- Job: carries a quadcopter's camera gimbal, power board and nose cover ahead of the main frame.
- Datum: frame centre, x to the left, nose toward -y.
- Frame below: a flat tongue, x ±28, reaches forward to y -128. M3 screws come up at (±22, -123) and (±12, -104).
- Stiffening bolts from a lower plate: M3 at (±23, -77), ending in posts above, and at (±23, -92), which need threads here.
- Gimbal: six silicone dampers with 7 mm necks and 10 mm lips at x ±48, y -165, -138 and -111.
- Catch posts below, M3: (37, -174) and (-37, -106).
- Cover posts above, M3: (±10, -172) and (±18, -136).
- Hard landing: 12, 17 and 23 N on the damper rows, front to rear.
- Rotors shake the frame at up to 117 Hz.
- Outdoors, in showers. 300 a year.

The plate has to hold a scattered set of holes in one plane and stay stiff ahead of its support. A flat 2 mm sheet of 6061-T6, laser-cut and anodised, does both without tooling.

It is 108 mm wide. That covers the 10 mm damper lips and leaves 2.5 mm of metal outside their 7 mm holes.

Two tabs, 13 mm wide, run back to y -72. They reach the stiffening bolts, so the plate becomes the top flange of a girder instead of a loose cantilever. The front pair of these bolts ends in press nuts, in 4.2 mm holes.

In a hard landing the front and middle dampers bend the plate about the screws at y -123: 12 x 42 + 17 x 15 = 759 N mm. Beside the window there, that gives about 14 MPa. Two windows take out about 5 g.

The model, in build123d:

```python
"""Nose plate."""

from build123d import *

M3_FREE = 3.4
PRESS_NUT_HOLE = 4.2
PLATE_T = 2
STRUT_X = 23
STRUT_Y = (-77, -92)
TAB_W = 13
TAB_END_Y = -72
STRUTS = [(s * STRUT_X, y) for y in STRUT_Y for s in (1, -1)]
NOSE_PLATE = [(43, -181, 3), (54, -170, 3), (54, -99, 6)]
NOSE_WINDOWS = [(0, -153, 26, 24), (0, -117, 22, 14)]
DAMPER_ROWS = {"Front damper": (-165, 30, 100), "Damper": (-138, 40, 150), "Rear damper": (-111, 50, 200)}
DAMPER_PITCH = 96
DAMPER_NECK_D = 7
DAMPERS = [(s * DAMPER_PITCH / 2, y) for y, *_ in DAMPER_ROWS.values() for s in (1, -1)]
CATCHES = [(37, -174), (-37, -106)]
STRUT_POSTS = STRUTS[:2]
NOSE_POSTS = [(s * x, y) for x, y in ((10, -172), (18, -136)) for s in (1, -1)]
POWER_Y = -106
POWER_POSTS = [(s * x, y) for x, y in ((22, -17), (12, 2)) for s in (1, -1)]


def outline(corners, mirrored=False):
    """A face through corners (x, y) or (x, y, radius); mirrored: they are the half at +x."""
    corners = [(*c, 0)[:3] for c in corners]
    if mirrored:
        corners += [(-x, y, r) for x, y, r in reversed(corners)]
    if sum(a[0] * b[1] - b[0] * a[1] for a, b in zip(corners, corners[1:] + corners[:1])) < 0:
        corners.reverse()
    with BuildSketch() as sketch:
        Polygon(*[c[:2] for c in corners], align=None)
        for x, y, r in corners:
            if r:
                fillet(sketch.vertices().sort_by_distance((x, y, 0))[0], r)
    return sketch.sketch


def shifted(points, y):
    return [(a, b + y) for a, b in points]


rear, outer, inner = NOSE_PLATE[-1][1], STRUT_X + TAB_W / 2, STRUT_X - TAB_W / 2
with BuildPart() as plate:
    with BuildSketch():
        add(outline([*NOSE_PLATE, (outer, rear, 3), (outer, TAB_END_Y, 4), (inner, TAB_END_Y, 4), (inner, rear, 3)], True))
        for x, y, width, length in NOSE_WINDOWS:
            with Locations((x, y)):
                RectangleRounded(width, length, 4, mode=Mode.SUBTRACT)
    extrude(amount=PLATE_T)
    with Locations(*NOSE_POSTS, *shifted(POWER_POSTS, POWER_Y), *CATCHES, *STRUT_POSTS):
        Hole(M3_FREE / 2)
    with Locations(*STRUTS[2:]):
        Hole(PRESS_NUT_HOLE / 2)
    with Locations(*DAMPERS):
        Hole(DAMPER_NECK_D / 2)

result = plate.part
```
